A copper cap must be joined to a glass bulb so that the joint holds a vacuum for years. This ring makes the join. It is put on the bare cap first, and the bulb follows later. Datum: the ring's end nearest the cap, z = 0.

- Cap edge: bore 53.6 mm, entering from z = 0 to 3, and thinning from 0.09 to 0.04 mm.
- Bulb mouth: 53.6 mm bore, 57.4 mm outside, borosilicate glass of expansion 3.3e-6 per K. It meets the ring at z = 4.
- An electrode 50.1 mm across must pass through afterwards.
- Outside room: 60 mm diameter.
- Vacuum inside and 1 bar outside; -55 to 125 °C, and a later furnace heat with the ring in place.

Yearly need: 1,500.

The ring has to match the bulb's expansion, so it is the same borosilicate glass 3.3. It is cut from tube and fused over the oxidised copper edge on a glass lathe. That asks for no special tooling.

Glass lies on both sides of the edge, so the thin copper is held between two layers and cannot peel away. Inside it is 0.8 mm thick, which leaves a 52 mm opening for the 50.1 mm electrode. Outside it reaches 1.9 mm beyond the copper's bore, to 57.4 mm, flush with the bulb's mouth.

The ring is 4 mm long and the copper stops at 3 mm. The last millimetre is glass alone, so the bulb is fused glass to glass and the flame does not have to wet metal again. The free corners are rounded, 1.2 mm at the outer end by the cap.

The model, in build123d:

```python
"""Drive glass collar. Each cap's edge is beaded with glass first; the bulb is then fused glass to glass."""

from build123d import *

MOUTH_D = 53.6
SEAL_L, SEAL_T, FEATHER = 3, 0.09, 0.04  # the edge in the glass
COLLAR_OUT = 1.9
COLLAR_H = 4
COLLAR_IN = 0.8


def collar(d):
    """Section of the glass on both sides of a feather edge of bore d."""
    r = d / 2
    return [(r - COLLAR_IN, 0, 0.4), (r, 0), (r, SEAL_L), (r + FEATHER, SEAL_L), (r + SEAL_T, 0),
            (r + COLLAR_OUT, 0, 1.2), (r + COLLAR_OUT, COLLAR_H, 0.4), (r - COLLAR_IN, COLLAR_H, 0.4)]


def line(points, close=False):
    radii = [p[2] if len(p) > 2 else 0 for p in points]
    with BuildLine() as path:
        FilletPolyline([p[:2] for p in points], radius=radii if close else radii[1:-1], close=close)
    return path.wire()


d = MOUTH_D
points = collar(d)

with BuildPart() as body:
    with BuildSketch(Plane.XZ):
        make_face(line(points, close=True).edges())
    revolve(axis=Axis.Z)

result = body.part
```
